The load frame of a 250 kg tensile tester stands on four short pillars, two on each side of its cabinet. This rail runs along the top of one side and carries two of them.

- Datum: the middle of the rail's length, at its top and on the cabinet's outer side face.
- It spans between a front and a rear post, 38.1 mm square, whose facing sides are 201.9 mm from the datum.
- The pillars, 31.75 mm in diameter, stand on its top 105 mm in front of the datum and 90 mm behind it, 19.05 mm in from the side face.
- If the frame rocks on two pillars, one of them presses with at most 1.23 kN. The test force itself stays inside the load frame above.
- A side panel lies flat on the outer face, held by M4 screws 33 mm below the top, at the middle and 170 mm to either side.
- The rail's ends are closed off by the posts.
- Make 300 a year, for left and right sides.

This rail is a beam with a point load. The worst place is the pillar nearer the middle, 112 mm from one post and 292 mm from the other: 1230 N x 112 x 292 / 404 mm = 100 N m.

A tube 38.1 mm wide and 44.45 mm high with a 2 mm wall has a section modulus of about 3900 mm³, so the stress is 26 N/mm². S235 yields at 235. The width matches the posts. It also puts the tube's side walls only 1.2 mm outside the pillar's rim, so the load passes almost straight into them and hardly bends the thin top.

The tube is sawn to 403.8 mm, welded in and powder coated with the frame. Three 6 mm holes in the outer wall take M4 rivet nuts. They are countersunk to 7.2 mm, so that the panel lies flat. Their pattern is symmetrical about the middle, and the pillars need no holes, so the same rail fits both sides.

The model, in OpenSCAD:

```openscad
// Side lintel. The brief's datum is at x = 370, y = 0, z = 480; x points out of the cabinet's side, z up.

$fn = 96;

TUBE = 38.1;
TUBE_WALL = 2;
TUBE_R = 3;
TOP_RAIL = 44.45;
CAB_X = 370;
CAB_FRONT = -210;
CAB_TOP = 480;
CAB_REAR = 270;
POST_X = CAB_X - TUBE / 2;
OPEN_Y = (CAB_REAR - CAB_FRONT) / 2 - TUBE;
LINTEL = CAB_TOP - TOP_RAIL;
PANEL_HIGH = 447;
FLUSH_D = 6;
FLUSH_RIM = 7.2;
eps = 0.01;

module rounded_rectangle(w, h, r) {
    offset(r = r)
        square([w - 2 * r, h - 2 * r], center = true);
}

module box_section(w, h) {
    difference() {
        rounded_rectangle(w, h, TUBE_R);
        rounded_rectangle(w - 2 * TUBE_WALL, h - 2 * TUBE_WALL, TUBE_R - TUBE_WALL);
    }
}

// Hole through the tube wall with a 45 degree rim, its mouth at z = 0.
module flush_seat() {
    rim = (FLUSH_RIM - FLUSH_D) / 2;
    rotate_extrude()
        polygon([
            [0, -TUBE_WALL - eps],
            [FLUSH_D / 2, -TUBE_WALL - eps],
            [FLUSH_D / 2, -rim],
            [FLUSH_RIM / 2 + eps, eps],
            [0, eps]
        ]);
}

difference() {
    translate([POST_X, 0, LINTEL + TOP_RAIL / 2])
        rotate([90, 0, 0])
            linear_extrude(height = 2 * OPEN_Y, center = true)
                box_section(TUBE, TOP_RAIL);

    for (y = [-170, 0, 170])
        translate([CAB_X, y, PANEL_HIGH])
            rotate([0, 90, 0])
                flush_seat();
}
```
